Knees and ankles of a toy robot share this link, four to a toy and 400,000 a year. It turns through 90 degrees on a 3 mm steel pin, between cheeks 7.5 mm apart, and must click every 30 degrees. Measured from the pin, a springy strip lies across the joint with its face at 7.5 mm; in its middle a ridge 1.2 mm high, with 45 degree flanks, presses on the link. On the other side the thigh or foot closes on it from above and below: through a wall from 7.2 to 8.8 mm, with a slot 7.2 mm wide and 6.4 mm high, and at a rib from 14.5 to 16 mm, with a slot 9 mm high. It has to hold the lower leg out level, about 0.025 N m, and stand a 90 N pull. The joint is greased.

Acetal, because the ridge rides over this piece at every click and ABS would wear. At this number it is injection moulded, parted in its middle plane.

The head is a 14 mm disc, 7 mm wide, with a 3.2 mm bore. The ridge sinks 0.35 mm into its 45 degree notches, so the strip bends that much more at each click. There are seven, over a half circle, and the piece is the same above and below: it can't be laid in upside down.

The shank is 9 mm high and reaches 17 mm from the pin. A waist of 6.4 mm sits in the wall's slot, so the shoulders on both sides of it take a pull. Both faces are cored, down to a 2.4 mm web, to keep the thick head and shank from sinking. The waist keeps about 6.4 × 7 - 3 × 4.6 = 31 mm², so 90 N makes 2.9 MPa.

CAD program (CadQuery, mm):

```python
"""Tongue. Notched head about x; the shank, toward +y, has a waist that the thigh or foot traps."""

import math
import cadquery as cq

WALL = 1.6
DRAFT = 1.0
GAP = 0.2  # between faces that move past each other
AXLE_BORE = 3.2
CLICK = 30  # degrees from one click to the next

CLICK_R, CLICK_W, NOTCH_DEPTH = 7.0, 7.0, 0.35
TONGUE_H, TONGUE_NECK, TONGUE_L = 9.0, 6.4, 17.0
TONGUE_WALL = CLICK_R + GAP  # from the axis to the wall that traps the tongue


def lean(height):
    """How far a drafted wall leans over that height."""
    return height * math.tan(math.radians(DRAFT))


def notch():
    """V notch in a click wheel about x, toward -y. The leaf's ridge seats on both flanks, clear of the root."""
    root = CLICK_R - NOTCH_DEPTH
    section = [(0.1 - root, 0.1), (-root - 1.5, 1.7), (-root - 1.5, -1.7), (0.1 - root, -0.1)]
    return cq.Workplane("YZ").polyline(section).close().extrude(CLICK_W, both=True)


waist = (TONGUE_WALL - 0.1, TONGUE_WALL + WALL + 0.2)


def shank_outline(by):
    """The shank's outline in (y, z), moved inward."""
    high, neck = TONGUE_H / 2 - by, TONGUE_NECK / 2 - by
    half = [
        (3 + by, high),
        (waist[0] - by, high),
        (waist[0] - by, neck),
        (waist[1] + by, neck),
        (waist[1] + by, high),
        (TONGUE_L - by, high),
    ]
    return half + [(y, -z) for y, z in half[::-1]]


tongue = cq.Workplane("YZ").circle(CLICK_R).extrude(CLICK_W / 2, both=True, taper=DRAFT)
for angle in range(-90, 91, CLICK):
    tongue = tongue.cut(notch().rotate((0, 0, 0), (1, 0, 0), angle))

# widest at x = 0, and drafted toward both ends
shank = (
    cq.Workplane("YZ", origin=(-CLICK_W / 2, 0, 0))
    .polyline(shank_outline(lean(CLICK_W / 2)))
    .close()
    .workplane(offset=CLICK_W / 2)
    .polyline(shank_outline(0))
    .close()
    .workplane(offset=CLICK_W / 2)
    .polyline(shank_outline(lean(CLICK_W / 2)))
    .close()
    .loft(ruled=True)
)
tongue = tongue.union(shank)

# cored from both sides
depth = CLICK_W - 1.2
ring = cq.Workplane("YZ", origin=(1.2, 0, 0)).circle(9.6 / 2).circle(9.6 / 2 - 1.7).extrude(depth)
length = TONGUE_L - WALL - 6.2
pocket = (
    cq.Workplane("YZ", origin=(1.2, 6.2 + length / 2, 0))
    .rect(length, 3)
    .workplane(offset=depth)
    .rect(length + 2 * lean(depth), 3 + 2 * lean(depth))
    .loft(ruled=True)
)
for core in (ring, pocket):
    tongue = tongue.cut(core).cut(core.mirror("YZ"))

tongue = tongue.cut(cq.Workplane("YZ").circle(AXLE_BORE / 2).extrude(CLICK_W, both=True))

result = tongue
```
